- Spacer that carries a propeller above its motor and turns with it.
- Datum: the motor's flange face, on the shaft's axis.
- Motor flange: 96 across, with a 30 mm pilot standing 5 high and six M8 threads on a 75 circle.
- Propeller: seats 50 above the datum; bore 40, hub 36 thick, with holes on the same circle.
- Six long screws run from above the propeller into the motor.
- Peak torque 140 N·m, thrust about 1.4 kN, up to 3,175 rpm.
- Must run true, outdoors.
- Eight a year.

Running true matters most, so every locating face is round about one axis and the part is turned from 6061 bar. The 30 mm bore fits the motor's pilot. On top, a spigot of 39.95 stands 5 mm into the propeller's bore.

Torque passes by friction under the screws. 140 N·m on a 37.5 mm radius is 3.7 kN; at a friction of 0.15 that needs 25 kN of clamping, or 4.2 kN a screw. M8 gives that easily, so no keys or drive pins are needed. The six holes are a clear 9 mm, because the spigots do the centring.

The outside matches the motor's flange at 96 and leaves 6 mm of metal outside each hole. I leave the 50 mm body solid. It weighs about 0.84 kg, but it has no pockets that could upset the balance. Edges are chamfered so that the pilots enter cleanly.

The part in build123d (millimetres):

```python
"""Upper hub."""

from math import cos, radians, sin
from build123d import *

CLEAR = {3: 3.4, 4: 4.5, 5: 5.5, 6: 6.6, 8: 9, 10: 11}  # ISO 273 clearance holes


def bolt_circle(d, count, first=0):
    return [(d / 2 * cos(a), d / 2 * sin(a)) for a in (radians(first + 360 * k / count) for k in range(count))]


HUB_D, HUB_PILOT, HUB_SPIGOT, HUB_BOLTS = 96, 30, 40, bolt_circle(75, 6)
UPPER_HUB = 50
HUB_STEP = 5


def turned(profile, holes=None):
    """A profile of (diameter, z) turned about z; holes: centres by diameter."""
    with BuildPart() as body:
        with BuildSketch(Plane.XZ):
            Polygon(*[(d / 2, z) for d, z in profile], align=None)
        revolve()
        for d, centres in (holes or {}).items():
            with Locations(centres):
                Hole(d / 2)
    return body.part


def hub_profile(height):
    """Outside and bore of a hub, each from the spigot that centres the propeller down to the face on the motor."""
    spigot, top = HUB_SPIGOT - 0.05, height + HUB_STEP
    outside = [(spigot - 2, top), (spigot, top - 1), (spigot, height), (HUB_D - 2, height), (HUB_D, height - 1), (HUB_D, 1), (HUB_D - 2, 0)]
    return outside, [(HUB_PILOT + 1, top), (HUB_PILOT, top - 0.5), (HUB_PILOT, 0.5), (HUB_PILOT + 1, 0)]


height = UPPER_HUB

outside, bore = hub_profile(height)

result = turned(outside + bore[::-1], {CLEAR[8]: HUB_BOLTS})
```
